- Job: holds a pair of folding plows out in front of an adjustable stand, in a machine that folds cardboard trays.
- Datum: middle of the stand's front face. The stand is 55 mm wide and 6.35 mm thick, with two 6.6 mm holes on a level line at ±14 mm. Screws come from behind it.
- The first plow is an upright stainless blade. Its back is parallel to the stand, 39.2 mm in front, and runs from 8.5 to 46.5 mm to the right.
- The second plow is welded to the front of that blade.
- Trays pass beyond 46.5 mm to the right; nothing may reach there.
- Load: 170 N, down or sideways, 60 mm in front of the stand.
- The plows must come off the stand as one piece, with a hex key.
- 50 a year, in board dust.

Both plows are stainless, and this piece is welded to them, so it is 304 as well and needs no paint. An L folded from 6.35 mm sheet, 38 mm high, does the job with one bend.

One leg lies on the stand and starts flush with its left edge. It has two M6 threads at ±14 mm, since the screws come from behind and a nut in front would stand among the plows. The bend begins 24 mm from the middle, so the right-hand thread still lies in flat metal.

The other leg runs forward with its middle 37 mm to the right and butts on the blade's back. Its outer face is at 40.2 mm, clear of the trays.

Sideways load is the hard case, as it bends the sheet across its thickness: 170 N x 60 mm / 255 mm³ gives 40 MPa.

The model, in FreeCAD:

```python
"""Plow arm."""

import math

import FreeCAD as App
import Part
from FreeCAD import Vector

BOTH = (-1, 1)
THIN = 4.76
PLATE = 6.35
STATION_1 = -335
TRAY_W = 171
RAIL_Y = 110
PLOW_TRACKS = ((-484, 190, "plow"), (-94, 300, "gate"), (-94, 485, "gate"))
STAND_X = -467
STAND_W = 55
STAND_BACK = 36
STAND_BOLT = 14
PLOW_ARM_H = 38


def through(shape, d, points, reach=30):
    """Cut holes along Y at the (x, z) points."""
    tools = [Part.makeCylinder(d / 2, 2 * reach, Vector(x, -reach, z), Vector(0, 1, 0)) for x, z in points]
    return shape.cut(tools)


STAND_FACE_Y = PLOW_TRACKS[0][1] - STAND_BACK
PLOW_ARM_X = TRAY_W / 2 + 1.5 * PLATE

corner = STATION_1 - PLOW_ARM_X - STAND_X

# Sheet bent along its middle line, with the brake's inside radius for that thickness.
inside = 10
outside = inside + PLATE
left = -STAND_W / 2
right = corner + PLATE / 2
end = RAIL_Y + THIN - STAND_FACE_Y
bottom = -PLOW_ARM_H / 2
center = Vector(right - outside, -outside, bottom)
diagonal = Vector(math.sqrt(0.5), math.sqrt(0.5), 0)

p1 = Vector(left, 0, bottom)
p2 = Vector(center.x, 0, bottom)
p3 = Vector(right, center.y, bottom)
p4 = Vector(right, end, bottom)
p5 = Vector(right - PLATE, end, bottom)
p6 = Vector(right - PLATE, center.y, bottom)
p7 = Vector(center.x, -PLATE, bottom)
p8 = Vector(left, -PLATE, bottom)

profile = Part.Wire([
    Part.LineSegment(p1, p2).toShape(),
    Part.Arc(p2, center + diagonal * outside, p3).toShape(),
    Part.LineSegment(p3, p4).toShape(),
    Part.LineSegment(p4, p5).toShape(),
    Part.LineSegment(p5, p6).toShape(),
    Part.Arc(p6, center + diagonal * inside, p7).toShape(),
    Part.LineSegment(p7, p8).toShape(),
    Part.LineSegment(p8, p1).toShape(),
])
arm = Part.Face(profile).extrude(Vector(0, 0, PLOW_ARM_H))
arm = through(arm, 6, [(s * STAND_BOLT, 0) for s in BOTH])

result = arm
Part.show(result)
```
